The hydraulic oil tank of a slope mower needs a place to stand outside the left side plate of the main frame. Positions in mm are left of the centre plane, behind the front axle and above the ground.
- Side plate: outer face at 116, free from 625 to 980 behind the axle; ahead of 625 it is notched for the cross beam.
- Cross beam: top at a height of 609, free from 606 behind the axle, flat to 619 and rounded off to 625.
- Tank: base 175 wide and 185 long, centred 238 left and 765 behind, between 610 and 616 high.
- Tank screws: four M6, at 138 and 338 left, 750 and 825 behind. They go into square weld nuts under the plate.
- A drain hose enters the tank from below, 200 left and 720 behind.
- The full tank weighs 6.2 kg; allow five times its weight for jolts.
- Hands reach in here to check the oil.
- Yearly need: 1,000.

A flat plate is enough, because two neighbours already support it: the side plate along one edge and the cross beam under the front. It is laser cut from 3 mm S235, and its edges are broken for the hands that reach in.

At its inner edge it is 354 mm long, of which 335 mm lie along the side plate, tapering to 264 mm at the outer edge, where there is less to carry. A jolt of 300 N at 122 mm from the side plate gives 37 N m. Over 335 x 3 mm that is about 73 MPa, even if the cross beam gave no help.

A window of 125 x 140 mm lets the drain hose up into the tank and still leaves a rim of more than 22 mm under the tank all round. Its corners have a radius of 25 mm. Four holes of 6.6 mm take the tank's screws.

The part in CadQuery (millimetres):

```python
"""Oil shelf. Welded along the frame side and onto the cross beam.

x points right from the centre plane and y forward from the front axle, so left and behind are negative; z = 0 is the underside, 609 above the ground.
"""

import cadquery as cq

CLEAR = {3: 3.4, 4: 4.5, 5: 5.5, 6: 6.6, 8: 9, 10: 11, 12: 13.5, 16: 17.5}  # clearance holes, ISO 273

HALF, SIDE_T = 110, 6  # the frame is a spine of two side plates
OUTSIDE = HALF + SIDE_T
GUSSET_Y = -596
GUSSET_T = 8
OIL_TANK_AT = (-238, -765)
UNIT_SCREWS = [(OIL_TANK_AT[0] + u, OIL_TANK_AT[1] + v) for u in (-100, 100) for v in (-60, 15)]

SHELF_FRONT, SHELF_X = GUSSET_Y - GUSSET_T - 2, 350

shelf = (
    cq.Workplane("XY")
    .polyline([(-OUTSIDE, SHELF_FRONT), (-SHELF_X, SHELF_FRONT), (-SHELF_X, -870), (-OUTSIDE, -960)])
    .close()
    .extrude(3)
)
shelf = shelf.edges("|Z and <X").edges(">Y").fillet(5)
shelf = shelf.edges("|Z and <X").edges("<Y").fillet(15)

window = (
    cq.Workplane("XY")
    .box(125, 140, 3, centered=False)
    .edges("|Z")
    .fillet(25)
    .translate((-300, -835, 0))
)
screw_holes = cq.Workplane("XY").pushPoints(UNIT_SCREWS).circle(CLEAR[6] / 2).extrude(3)

result = shelf.cut(window).cut(screw_holes)
```
